- Links a barbell's end to the sleeve that slides on a vertical guide rod.
- Datum: the bar's axis, level. The rod's axis is 68 mm in front of it.
- Sleeve: steel tube, 48 mm outside, 158 mm long, centred on the bar's height. Plastic bushes fill the last 20 mm of each end, fitted after coating.
- The lug's inner face stands 14 mm outboard of the rod's axis, clear of a turning grip.
- A steel housing for the bar has a 40 mm spigot that enters the lug from outside and is welded. The bar's weight acts 25 mm outboard of the lug's outer face.
- An upright passes 64 mm behind the datum.
- Load: 1,200 N vertical when the bar lands; must hold 3,000 N.
- One for each end of the bar, 4,000 a year.

The load acts outboard of the lug, so it twists the plate, and that stresses it more than the bending does. With 6 mm plate the lever is 28 mm: 3,000 × 28 = 84 N·m. On a section 100 mm high that is 70 MPa of shear, and S235 yields at about 136 MPa. A 4 mm plate would reach about 150 MPa and fail.

The 100 mm height leaves 29 mm of sleeve free at each end, so the weld stays away from the bush seats. The front edge is square and ends 48.5 mm from the datum. There its inner corner touches the round sleeve, and the sleeve curves away from the rest of the edge, leaving a groove for the weld.

The rear is an arc of 50 mm radius round the bar, at least 14 mm short of the upright. A 40.5 mm hole takes the spigot. The flat plate is laser cut and tumbled, and the same piece serves both ends. Powder coating follows welding.

CAD program (FreeCAD, mm):

```python
"""Carriage lug, drawn flat: the bar's axis is z, the upright is toward +x, and the inner face is at z = 0.
ROD_Y and BAR_Y are measured from the upright's axis, negative to the front."""

from math import sqrt
import FreeCAD as App
import Part
from FreeCAD import Vector

CUT_PLAY = 0.5
ROD_Y = -170
SLEEVE_D = 48  # outside, of the sleeve on the guide rod
BAR_Y = -102
LUG_H, LUG_T, LUG_OUT = 100, 6, 14  # height, thickness, and the inner face's distance outboard of the rod's axis
SPIGOT_D = 40
height = LUG_H
thickness = LUG_T
offset = LUG_OUT
pivot_y = BAR_Y
hole = SPIGOT_D + CUT_PLAY

root = ROD_Y + sqrt((SLEEVE_D / 2) ** 2 - offset ** 2) - pivot_y
sides = Part.makePolygon([
    Vector(0, height / 2, 0),
    Vector(root, height / 2, 0),
    Vector(root, -height / 2, 0),
    Vector(0, -height / 2, 0),
])
nose = Part.Arc(
    Vector(0, -height / 2, 0),
    Vector(height / 2, 0, 0),
    Vector(0, height / 2, 0),
).toShape()
outline = Part.Wire(sides.Edges + [nose])
plate = Part.Face(outline).extrude(Vector(0, 0, thickness))
plate = plate.cut(Part.makeCylinder(hole / 2, thickness))

result = plate
Part.show(result)
```
